- Lower housing of a bench drying cabinet; 2,000 a year. x runs right from mid-width, y back from the front, z up from the bench.
- Deck: 1 mm sheet, top at z 132. M3 screws at x -116, -40, 20, 116, y 8; at z 116, sides y 82, 318 and rear x ±85.
- Feet: 8 mm high, M4, x ±130, y 25 and 355.
- Partition: M3 at (-117.7, 214.1), (-50, 176), (-7.5, 209.5), (74.2, 258). A 60 mm fan draws air in behind it and out in front.
- Drip tray, 60 x 13 mm: slides out left at y 132, inner end x -25, drain above x -50.
- Lamps: 8 mm, front, x -111, z 61 and 81. Their leads are tied to the pan at (-60, 50) and (20, 70).
- Mains inlet: 27.1 x 31.1 mm, rear, x 0, z 50, screws ±18.
- M4 earth stud: (-30, 320).
- Load: 3 shelves x 100 N + 11 kg x 9.8 = 408 N. Spills must drain.

The housing carries 408 N, passes cooling air, covers mains parts and sheds water. One blank of 1 mm DC01 steel is punched, bent and powder coated. The earth stud and the clinch nuts are pressed into the bare steel and masked before the coat, so that the stud earths the housing. Every press-brake bend has a 1 mm inside radius, so one tool serves, and the four upright walls stiffen the thin pan.

- The front wall turns back 14 mm at z 131, so the deck lies on it level with the side walls. Its 4.2 mm holes take clinch nuts.
- Corner tabs lie 0.2 mm inside the side walls. They close the corners and back the walls.
- Slots of 42 x 3 mm keep fingers out. The rear has 44 and each side 22: 44 x 124 = 5,460 mm² each way, about twice the fan's circle.
- The tray's port is 62 mm wide. Guides lanced from the pan stand 61 mm apart, and their openings drain it. A 3 mm high bridge stops the tray.
- A 16 mm hole under the drain lets drips out if the tray is missing.

CAD program (build123d, mm):

```python
"""Base shell."""

from math import radians, tan
from build123d import *

WIDTH = 300
DEPTH = 380
FOOT_H, DECK_Z = 8, 132
M3_CLEAR = 3.4
M3_CLINCH = 4.2
M4_CLINCH = 5.4
MID_Y = 200                             # middle of the chamber
SHEET_T = 1
BEND = 2 * SHEET_T                      # outside radius
PAN_Z = FOOT_H + SHEET_T
END_W, END_FLANGE, TAB_L, TAB_Z, SIDE_Y = 293.6, 14, 10, (14, 126), 3.2       # flanges and corner tabs
FEET = [(x, y) for y in (25, DEPTH - 25) for x in (-130, 130)]
LAMP_X = -111
LAMP_Z = (81, 61)
LAMP_HOLE = 8.2
LEDGE_SCREWS = [(x, 8) for x in (-116, -40, 20, 116)]
SIDE_SCREW_Y, SIDE_SCREW_Z = (MID_Y - 118, MID_Y + 118), 116
VENT, VENT_PITCH, VENT_COUNT, VENT_Z = (42, 3), (48, 7), (2, 11), 71
INTAKE_X, REAR_SCREW_X = 85, 85         # vents and screws of the rear wall
INLET_X, INLET_Z, INLET_HOLE, INLET_PITCH = 0, 50, (27.5, 31.5), 36           # IEC 60320 C14 with fuse
STUD_AT = (-30, 320)
BRIDGE, BRIDGES = (18, 4, 3), [(-60, 50), (20, 70)]                           # tie bridges
STACK_X = -50
HOT_L = 100
DRAIN_Y = 132
TRAY = (137, 60)
TRAY_H = 13
TRAY_OUT = 12
TRAY_X = TRAY[0] / 2 - WIDTH / 2 - TRAY_OUT
TRAY_PORT, PORT_REACH, DRIP_HOLE = (TRAY[1] + 2, PAN_Z + TRAY_H + 1), 6, 16       # width and top; how far it runs into the pan
GUIDE_X, GUIDE_L, GUIDE_GAP, GUIDE_H = -100, 70, TRAY[1] + 1, 5
TRAY_STOP = (TRAY_X + TRAY[0] / 2 + BRIDGE[1] / 2 - 0.1, DRAIN_Y)
NOSE_Y, PANEL_Y, WING = 168, 250, 60    # the partition's front faces, and the slant of its left wing
PART_HOLE_Y = 7.5
PART_X, NOSE_X = WIDTH / 2 - SHEET_T - 0.7, (STACK_X - HOT_L / 2, STACK_X + HOT_L / 2)
PART_LINE = [(x, y + SHEET_T / 2) for x, y in ((-PART_X, NOSE_Y + (PART_X + NOSE_X[0]) * tan(radians(WING))), (NOSE_X[0], NOSE_Y),
                                              (NOSE_X[1], NOSE_Y), (NOSE_X[1], PANEL_Y), (PART_X, PANEL_Y))]


class Round(BasePartObject):
    """A cylinder from z0 to z1, or a cone that narrows toward z1."""

    def __init__(self, d, z0, z1, angle=0, mode=Mode.ADD):
        plane, height = Plane((0, 0, z0), z_dir=(0, 0, z1 - z0)), abs(z1 - z0)
        tip = d / 2 - height * tan(radians(angle))
        super().__init__(Solid.make_cone(d / 2, tip, height, plane) if angle else Solid.make_cylinder(d / 2, height, plane), mode=mode)


class Slab(BasePartObject):
    """A plain block from z0 to z1."""

    def __init__(self, size, z0, z1, radius=0, mode=Mode.ADD):
        with BuildPart() as slab:
            with BuildSketch(Plane.XY.offset(z0)):
                RectangleRounded(*size, radius) if radius else Rectangle(*size)
            extrude(amount=z1 - z0)
        super().__init__(slab.part, mode=mode)


class Strip(BaseSketchObject):
    """Bent sheet seen on edge: straight lengths and (angle, inside radius) in turn, along its middle."""

    def __init__(self, start, heading, runs, t):
        with BuildSketch() as strip:
            with BuildLine():
                for run in runs:
                    if isinstance(run, tuple):
                        start = JernArc(start, Vector(1, 0).rotate(Axis.Z, heading), run[1] + t / 2, run[0]) @ 1
                        heading += run[0]
                    else:
                        start = PolarLine(start, run, heading) @ 1
            trace(line_width=t)
        super().__init__(strip.sketch)


class Channel(BaseSketchObject):
    """A U of sheet by its outside sizes, the web on y = 0, the legs toward +y."""

    def __init__(self, width, legs, t, rotation=0):
        runs = (legs - 2 * t, (90, t), width - 4 * t, (90, t), legs - 2 * t)
        with BuildSketch() as channel:
            Strip(((t - width) / 2, legs), -90, runs, t)
        super().__init__(channel.sketch, rotation)


INLET_AT = Pos(INLET_X, DEPTH, INLET_Z) * Rot(Z=180) * Rot(X=90)
LAMPS = [Pos(LAMP_X, 0, z) * Rot(X=90) for z in LAMP_Z]
UNDER = Rot(X=180)
PANELS = [Plane((Vector(a) + Vector(b)) / 2, x_dir=Vector(b) - Vector(a), z_dir=(0, 0, 1)).location for a, b in zip(PART_LINE, PART_LINE[1:])]
PART_SCREWS = [tuple((panel * Pos(0, PART_HOLE_Y)).position)[:2] for panel in PANELS]
PAN_HOLES = [(*at, M3_CLEAR) for at in PART_SCREWS] + [(*at, M4_CLINCH) for at in FEET] + [(*STUD_AT, 4), (STACK_X, DRAIN_Y, DRIP_HOLE)]
REAR_SCREWS = [(s * REAR_SCREW_X, SIDE_SCREW_Z) for s in (-1, 1)]
LEDGE_NUTS = [Pos(*at, DECK_Z - 2 * SHEET_T) * UNDER for at in LEDGE_SCREWS]
INLET_SCREWS = [INLET_AT * Pos(s * INLET_PITCH / 2, 0) for s in (-1, 1)]


def bridge():
    length, width, rise = BRIDGE
    ramp = [(-length / 2, 0), (rise - length / 2, rise), (length / 2 - rise, rise), (length / 2, 0)]
    with BuildPart() as strap:
        with BuildSketch(Plane.XZ):
            Polygon(*ramp, *[(u, v + SHEET_T) for u, v in ramp[::-1]], align=None)
        extrude(amount=width / 2, both=True)
    return strap.part


height, turn, strap = DECK_Z - FOOT_H, (90, SHEET_T), bridge()
ends = (END_FLANGE - BEND, turn, height - SHEET_T - 2 * BEND, turn, DEPTH - 2 * BEND, turn, height - BEND)
with BuildPart() as shell:
    with BuildSketch(Plane.XZ.offset(-SIDE_Y)), Locations((0, FOOT_H)):
        Channel(WIDTH, height, SHEET_T)
    extrude(amount=2 * SIDE_Y - DEPTH)
    with BuildSketch(Plane.YZ):
        Strip((END_FLANGE, DECK_Z - 1.5 * SHEET_T), 180, ends, SHEET_T)
    extrude(amount=END_W / 2, both=True)
    with BuildSketch(Plane.XY.offset(TAB_Z[0])), Locations(Pos(0, 0), Pos(0, DEPTH) * Rot(Z=180)):
        Channel(END_W + 2 * BEND, TAB_L, SHEET_T)
    extrude(amount=TAB_Z[1] - TAB_Z[0])
    with BuildSketch(Plane.YZ):
        with Locations((MID_Y, VENT_Z)), GridLocations(*VENT_PITCH, *VENT_COUNT):
            SlotOverall(*VENT)
        with Locations([(y, SIDE_SCREW_Z) for y in SIDE_SCREW_Y]):
            Circle(M3_CLEAR / 2)
    extrude(amount=WIDTH, both=True, mode=Mode.SUBTRACT)
    with BuildSketch(Plane.XZ.offset(SHEET_T - DEPTH)):
        with Locations((-INTAKE_X, VENT_Z), (INTAKE_X, VENT_Z)), GridLocations(*VENT_PITCH, *VENT_COUNT):
            SlotOverall(*VENT)
        with Locations((INLET_X, INLET_Z)):
            Rectangle(*INLET_HOLE)
        with Locations(REAR_SCREWS):
            Circle(M3_CLEAR / 2)
    extrude(amount=-SHEET_T, mode=Mode.SUBTRACT)
    with Locations(LAMPS):
        Round(LAMP_HOLE, 0, -SHEET_T, mode=Mode.SUBTRACT)
    with Locations((-WIDTH / 2, DRAIN_Y)):
        Slab((2 * PORT_REACH, TRAY_PORT[0]), 0, TRAY_PORT[1], mode=Mode.SUBTRACT)
    with Locations((GUIDE_X, DRAIN_Y)):         # the openings of the tray's guides drain the pan
        with GridLocations(0, GUIDE_GAP + SHEET_T, 1, 2):
            Slab((GUIDE_L, SHEET_T), PAN_Z, PAN_Z + GUIDE_H)
        with GridLocations(0, GUIDE_GAP + 2 * SHEET_T + GUIDE_H, 1, 2):
            Slab((GUIDE_L, GUIDE_H), FOOT_H, PAN_Z, mode=Mode.SUBTRACT)
    for x, y, d in PAN_HOLES:
        with Locations((x, y)):
            Round(d, FOOT_H, PAN_Z, mode=Mode.SUBTRACT)
    with Locations(*[Pos(*at, FOOT_H) for at in BRIDGES], Pos(*TRAY_STOP, FOOT_H) * Rot(Z=90)):
        Slab(BRIDGE[:2], 0, SHEET_T, mode=Mode.SUBTRACT)
        add(strap)
    with Locations(LEDGE_NUTS):
        Round(M3_CLINCH, 0, -SHEET_T, mode=Mode.SUBTRACT)
    with Locations(INLET_SCREWS):
        Round(M3_CLEAR, 0, -SHEET_T, mode=Mode.SUBTRACT)

result = shell.part
```
